- End fitting for an adjustable strut that steadies a sprayer's centre leg. The strut has a fork at each end.
- At both ends the fork straddles a 35 mm square tube and pivots on an M8 bolt through it. It needs 0.3 mm of play each side.
- Both tubes run on past the bolt. The strut meets the leg, the sharper of the two, at 33° as set and at 29° when drawn out 15 mm. It can go further once the centre hood's chain is hooked anew.
- One end of the strut is a 25 mm square tube, the other a 20 mm one. The same piece should suit both.
- The bolt's axis lies 55 mm beyond the strut's sawn end, on its centre line.
- Drag on the leg puts about 720 N along the strut.
- Outdoor use; 50 forks a year.

A one-piece U would need two bends close together round a 35.6 mm gap. I split it down the middle instead. Each half is an L with a single bend, and two identical halves weld side by side across the strut's end. The flat foot covers a 20 or a 25 mm tube equally well.

The sheet is 3.04 mm S235. Each cheek takes 360 N. It stands about 9.3 mm outside the 20 mm tube's edge, the worse of the two, so the foot bends with 3.4 N m. At 26 mm wide that is about 84 MPa.

The cheek is rounded to a 13 mm radius about an 8.5 mm hole, which leaves nearly 9 mm of metal round the bolt. From bolt to foot there is 67 mm inside the fork. The leg runs on past the bolt, so the 26 mm wide foot needs (17.5 + 13 cos 29°) / sin 29°, about 60 mm, with the strut drawn out 15 mm. At 33° it needs 52 mm.

That takes the bolt's axis to 70 mm beyond the sawn end (`CLEVIS_L`), where the brief has 55 mm. At 55 mm there would be only 52 mm inside: the foot would touch the leg as set and be 8 mm short with the strut drawn out. A narrower foot doesn't save the 55 mm, as it would have to be under 18 mm wide and would cover neither tube. So the fork departs from the brief here, and I ask the lead engineer to settle on 70 mm before any are made.

The 67 mm clears the leg down to 26°, with the strut 23 mm out. Nothing stops the strut there, and further out the foot would bear on the leg, so I ask the 20 mm tube's designer for a mark 79 mm from its sawn end at the fork, which shows at the mouth of the 25 mm tube at that length. I ask the 25 mm tube's designer to saw it 30 mm shorter, so that the strut still closes as far. Powder coat goes on after welding.

The part in CadQuery (millimetres):

```python
"""Brace clevis."""

import cadquery as cq

PLATE = 3.04
BEND_R = 4
BAR = 35 / 2
PIN_PLAY = 0.3  # on each side of a tube between welded cheeks
CLEVIS_L = 70  # from the tube's sawn end to the bolt, so that the foot clears the leg down to 26 degrees
CLEVIS_W = 26


def make_clevis():
    """One of the two cheeks that are welded to a tube's end."""
    edge, half = PLATE + BEND_R, CLEVIS_W / 2
    inside = BAR + PIN_PLAY
    outside = inside + PLATE

    # bent plate, up to the bolt
    part = (
        cq.Workplane("YZ")
        .polyline([
            (0, 0), (outside, 0), (outside, CLEVIS_L),
            (inside, CLEVIS_L), (inside, PLATE), (0, PLATE),
        ])
        .close()
        .extrude(half, both=True)
    )
    part = part.edges(cq.selectors.NearestToPointSelector((0, inside, PLATE))).fillet(BEND_R)
    part = part.edges(">Y and <Z").fillet(edge)

    # round end with the bolt hole
    eye = (
        cq.Workplane("XZ", origin=(0, outside, CLEVIS_L))
        .moveTo(-half, 0)
        .threePointArc((0, half), (half, 0))
        .close()
        .extrude(PLATE)
    )
    return (
        part.union(eye)
        .faces(">Y")
        .workplane(origin=(0, outside, CLEVIS_L))
        .hole(8.5)
    )


result = make_clevis()
```
